We need an accurate seat for a wheel bearing on a welded plate that is only laser-cut.

The plate is 15 mm thick, with a 150.4 mm hole and six M12 threads on a 175 mm circle, two of them on the horizontal centre line. The bearing is a sealed spherical roller bearing, 130 mm outside and 38 mm wide. Its middle plane lies 1 mm inside the plate's outer face. It is pressed on the axle and must be free to slide lengthwise in its seat, since another bearing locates the axle.

The radial load reaches 55 kN. Outside the plate a wheel turns: its disc is 38 mm away, and its lugs sweep down to 224 mm diameter at 20 mm from the plate and to 207 mm at 32 mm. Screw heads must clear both. Yearly need: 160.

Boring the seat in the welded plate would mean machining the whole weldment. A bolted ring puts the accuracy into a small part, turned from S355 hollow bar. Spigot, flange face and bearing seat are cut in one chucking, so they run true to each other.

The bore is 130.03 mm and plain right through. With no shoulder the bearing can slide, and at 42 mm long the bore covers its 38 mm with 2 mm over at each end.

The 150 mm spigot is 22 mm long and passes through the plate. Its 10 mm wall backs the bearing ring and carries the radial load into the hole's edge. The hole is 0.4 mm wider than the spigot, so the ring is pushed up against the hole's top, the way the wheel's load presses it, before the screws are tightened. Otherwise it could slip by up to 0.4 mm under load.

The flange is 200 mm across and 20 mm thick. M12 cap heads add 12 mm, which leaves 6 mm to the turning disc. The lugs pass about 12 mm outside its rim and 7 mm outside the screw heads.

The model, in FreeCAD:

```python
"""Outer housing."""

import math
import FreeCAD as App
import Part
from FreeCAD import Vector

CLEAR = {3: 3.4, 4: 4.5, 5: 5.5, 6: 6.6, 8: 9, 10: 11, 12: 13.5, 16: 17.5}  # clearance holes, ISO 273 medium
OUTER_BEARING = (75, 130, 38)
HOUSING_PLAY = 0.03
OUTER_HOUSING = (150, 200, 20, 22)
OUTER_HOUSING_PCD = 175


def circle_of(radius, count, start=45):
    return [(radius * math.cos(a), radius * math.sin(a)) for k in range(count) for a in [math.radians(start + 360 * k / count)]]


def stepped(start, steps, edge, bore=False):
    """(radius, z) along a shaft or bore of (diameter, up to z) steps, with a chamfer on each outer corner."""
    inward, points, z0 = (1 if bore else -1), [], start
    for k, (d, z1) in enumerate(steps):
        r = d / 2
        before = edge if k == 0 else min(edge, inward * (steps[k - 1][0] - d) / 2)
        after = edge if k == len(steps) - 1 else min(edge, inward * (steps[k + 1][0] - d) / 2)
        points += [(r + inward * before, z0), (r, z0 + before)] if before > 0 else [(r, z0)]
        points += [(r, z1 - after), (r + inward * after, z1)] if after > 0 else [(r, z1)]
        z0 = z1
    return [p for k, p in enumerate(points) if k == 0 or math.dist(p, points[k - 1]) > 1e-6]


def half_section(outside, inside):
    """The face that a turned piece is revolved from."""
    points = [Vector(r, 0, z) for r, z in outside + inside[::-1]]
    return Part.Face(Part.makePolygon(points + points[:1]))


OUTER_HOUSING_SCREWS = circle_of(OUTER_HOUSING_PCD / 2, 6, 0)


def housing_outside(spigot, flange, flange_t, spigot_l):
    """The face that bears on the welded plate is z = 0."""
    return stepped(-spigot_l, [(spigot, 0), (flange, flange_t)], 1)


OUTER_HOUSING_INSIDE = stepped(-OUTER_HOUSING[3], [(OUTER_BEARING[1] + HOUSING_PLAY, OUTER_HOUSING[2])], 1, bore=True)
sizes = OUTER_HOUSING
inside = OUTER_HOUSING_INSIDE
screws = OUTER_HOUSING_SCREWS

housing = half_section(housing_outside(*sizes), inside).revolve(Vector(0, 0, 0), Vector(0, 0, 1), 360)
holes = [Part.makeCylinder(CLEAR[12] / 2, sizes[2] + 2, Vector(x, y, -1)) for x, y in screws]
housing = housing.cut(holes)

result = housing
Part.show(result)
```
